Operators look through this window into the part store of a machine-tending cell, wipe coolant off it and sometimes lean on it with up to 200 N. It lies behind a 2 mm steel sheet with an opening of 846 × 400 mm; from the opening's centre, eight M5 studs stand at x = ±127.7 and ±383 mm and y = ±212.5 mm, strips 25 mm wide press on it along both long edges, and two frame posts leave at least 858 mm between them, centred on the opening. The steel and the window may warm by 20 K together, and 60 are needed a year.

A window that people lean on should bend and not shatter, so it is polycarbonate. The blank is flat, so the router cuts the outline and the holes from sheet.

The pane is 854 × 450 × 6 mm. The length leaves 2 mm to each post and still covers the opening by 4 mm at each end. The height gives 25 mm under each strip, and only these long edges are clamped.

With 200 N in the middle, spread over 400 mm of length and carried across 425 mm between stud rows, the stress is 200 × 425 / 4 / 2,400 = 9 MPa, far below what polycarbonate bears.

The stud holes are 7 mm, which leaves 1 mm round each stud. Over 20 K the pane outgrows the steel by about 0.4 mm at the outer studs, so it never pulls on them.

The model, in FreeCAD:

```python
"""Bay pane."""

import FreeCAD as App
import Part
from FreeCAD import Vector

LONG, SHORT, LAP, STUDS = 846, 400, 4, 4
PANE_T = 6
STRIP_W = 25
PANE_HOLE = 7


def stud_row():
    return [(LONG - 80) * (k / (STUDS - 1) - 0.5) for k in range(STUDS)]


def window_studs():
    return [Vector(x, side * (SHORT + STRIP_W) / 2, 0) for side in (-1, 1) for x in stud_row()]


def pane_holes():
    return [Part.makeCylinder(PANE_HOLE / 2, PANE_T + 2, p + Vector(0, 0, 1), Vector(0, 0, -1)) for p in window_studs()]


def make_pane():
    length = LONG + 2 * LAP
    width = SHORT + 2 * STRIP_W
    pane = Part.makeBox(length, width, PANE_T, Vector(-length / 2, -width / 2, -PANE_T))
    return pane.cut(pane_holes())


result = make_pane()
Part.show(result)
```
